This panel closes a window in the side of a drone's hub and carries the two sockets that the battery packs plug into. Measured from the window's centre, the opening is 45 mm wide and 20 mm high, and two 6 mm bosses for 2.9 mm tapping screws stand 28 mm to either side, 1.25 mm proud of the wall. A 2 mm foam gasket goes between wall and panel. The sockets sit 12 mm left and right of centre and 4 mm below it; each has an 18 × 8 mm tail and side barbs that snap behind a panel 3 mm thick. Plugs are pushed in by hand from above, and each socket carries about 60 A, or 170 A for seconds. There is 80 × 36 mm of free room in front of the wall, in salt air. The yearly need is 200.

The panel must be stiff, insulating and slow to burn beside high currents, so I use flame-retardant ABS. The snap barbs set the thickness at 3 mm. Everything is then a flat outline, which a router cuts from sheet without a mould; a 2 mm cutter makes the openings' 1 mm corners. It must not go on a laser: flame-retardant ABS usually contains bromine, and burning it off gives poisonous, corrosive fumes.

The two openings are 18.3 × 8.3 mm, which leaves 0.15 mm round each tail. A 5.7 mm bar remains between them and 5.3 mm below them.

At 27 mm high, the panel overlaps the window by 3.5 mm above and below, which gives the gasket its land. The ends taper round the 3.4 mm screw holes, keeping about 7.5 mm from hole centre to edge; the length comes to 71 mm. Screwed down on the bosses, the panel squeezes the gasket by 0.75 mm, and the screws take the downward push of the plugs.

CAD program (FreeCAD, mm):

```python
"""Power panel."""

import FreeCAD as App
import Part
from FreeCAD import Vector

M3_CLEAR = 3.4
DOOR = (76, 27)
DOOR_POINT = 12
DOOR_T = 3
DOOR_SCREW_Y = 28
SOCKET_Y = 12
SOCKET_Z = -4
SOCKET_TAIL = (18, 8)


def outline(thickness, *corners):
    """A polygon plate; a third number rounds that corner."""
    points = [Vector(c[0], c[1], 0) for c in corners]
    plate = Part.Face(Part.makePolygon(points + points[:1])).extrude(Vector(0, 0, thickness))
    for c in corners:
        if len(c) > 2:
            middle = Vector(c[0], c[1], thickness / 2)
            edges = [e for e in plate.Edges if e.CenterOfMass.distanceToPoint(middle) < 1e-4]
            plate = plate.makeFillet(c[2], edges)
    return plate


thickness = DOOR_T
screw_hole = M3_CLEAR
openings = [((y, SOCKET_Z), (SOCKET_TAIL[0] + 0.3, SOCKET_TAIL[1] + 0.3), 1) for y in (SOCKET_Y, -SOCKET_Y)]

x, y = DOOR[0] / 2, DOOR[1] / 2
p = outline(thickness, (x, 0, 7), (x - DOOR_POINT, y, 5), (DOOR_POINT - x, y, 5), (-x, 0, 7), (DOOR_POINT - x, -y, 5), (x - DOOR_POINT, -y, 5))
for screw_y in (DOOR_SCREW_Y, -DOOR_SCREW_Y):
    p = p.cut(Part.makeCylinder(screw_hole / 2, thickness, Vector(screw_y, 0, 0)))
for place, size, r in openings:
    w, h = size[0] / 2, size[1] / 2
    opening = outline(thickness, (w, h, r), (-w, h, r), (-w, -h, r), (w, -h, r))
    p = p.cut(opening.translated(Vector(place[0], place[1], 0)))

result = p
Part.show(result)
```
